Job: the reference conductor of a combination pH electrode. It hangs in 3 mol/l KCl, must hold a steady potential there, and brings it up into the head.

The datum is the electrode's axis at the underside of the head; x right, y back, z up.
- Outer tube: 10 mm bore. The junction to the sample is in its wall at z = -101.5, and the active length should lie close to it.
- Inner tube: 5 mm thick. It starts to flare at z = -104.3 and is 9.6 mm wide by -107.2.
- Sleeve: 5.4 mm bore, 6.8 mm outside, loose round the inner tube. It needs something to rest on at z = -102.6.
- Head: the conductor leaves through a 1 mm hole at (2.7, 3). Above that, a rubber bung and resin close round it up to z = 27. A lead is soldered on at z = 31.

It goes in from above, over the inner tube. Samples reach 100 °C. One per electrode, 3,000 a year.

Silver with a chloride skin keeps a steady potential in KCl that is saturated with silver chloride, so this is fine silver wire, 0.5 mm thick, bent to shape and chloridised before fitting. Plain 3 mol/l KCl would slowly dissolve the skin, and faster when hot, so the first filling and every refill must be 3 mol/l KCl saturated with silver chloride.

A straight leg runs from the solder joint at z = 31 down to the coil. At (2.7, 3) it lines up with the hole in the head and hangs 4.0 mm off the axis. That leaves about 0.4 mm to the sleeve and 0.7 mm to the outer tube.

At the bottom a 1 mm bend leads into two turns round the inner tube. They put 2 x 19 = 38 mm of wire within 3 mm of the junction's height. The coil's bore is 5.5 mm, so it slides down over the 5 mm tube. At 6.5 mm outside, it lies under the sleeve's end and carries it.

The turns have a pitch of 0.7 mm, and the 0.2 mm gap between them lets the solution reach the wire all round. A third turn would touch the flare.

The model, in CadQuery:

```python
"""Reference wire."""

from math import atan, cos, pi, sin, tan
import cadquery as cq

WIRE_D = 0.5
WIRE_TOP = 31
LOOP_R, LOOP_Z, LOOP_TURNS, LOOP_PITCH, LOOP_LEAD, WIRE_BEND = 3, -102.9, 2, 0.7, 1.7, 1
REFERENCE_AT = (LOOP_LEAD + WIRE_BEND, LOOP_R)

x = REFERENCE_AT[0]
slope = atan(LOOP_PITCH / (2 * pi * LOOP_R))
knee = LOOP_Z + x * tan(slope)
bend_z = knee + WIRE_BEND * tan((pi / 2 - slope) / 2)  # where the bend starts

lead = (
    cq.Workplane("XZ", origin=(0, LOOP_R, 0))
    .moveTo(x, WIRE_TOP)
    .lineTo(x, bend_z)
    .tangentArcPoint(
        (x - WIRE_BEND + WIRE_BEND * sin(slope), bend_z - WIRE_BEND * cos(slope)),
        relative=False,
    )
    .lineTo(0, LOOP_Z)
    .wire()
    .val()
)
coil = cq.Wire.makeHelix(LOOP_PITCH, LOOP_TURNS * LOOP_PITCH, LOOP_R, lefthand=True).moved(
    cq.Plane(origin=(0, 0, LOOP_Z), xDir=(0, 1, 0), normal=(0, 0, -1)).location
)
path = cq.Wire.assembleEdges(lead.Edges() + coil.Edges())

result = (
    cq.Workplane("XY", origin=(x, LOOP_R, WIRE_TOP))
    .circle(WIRE_D / 2)
    .sweep(path, transition="transformed")
)
```
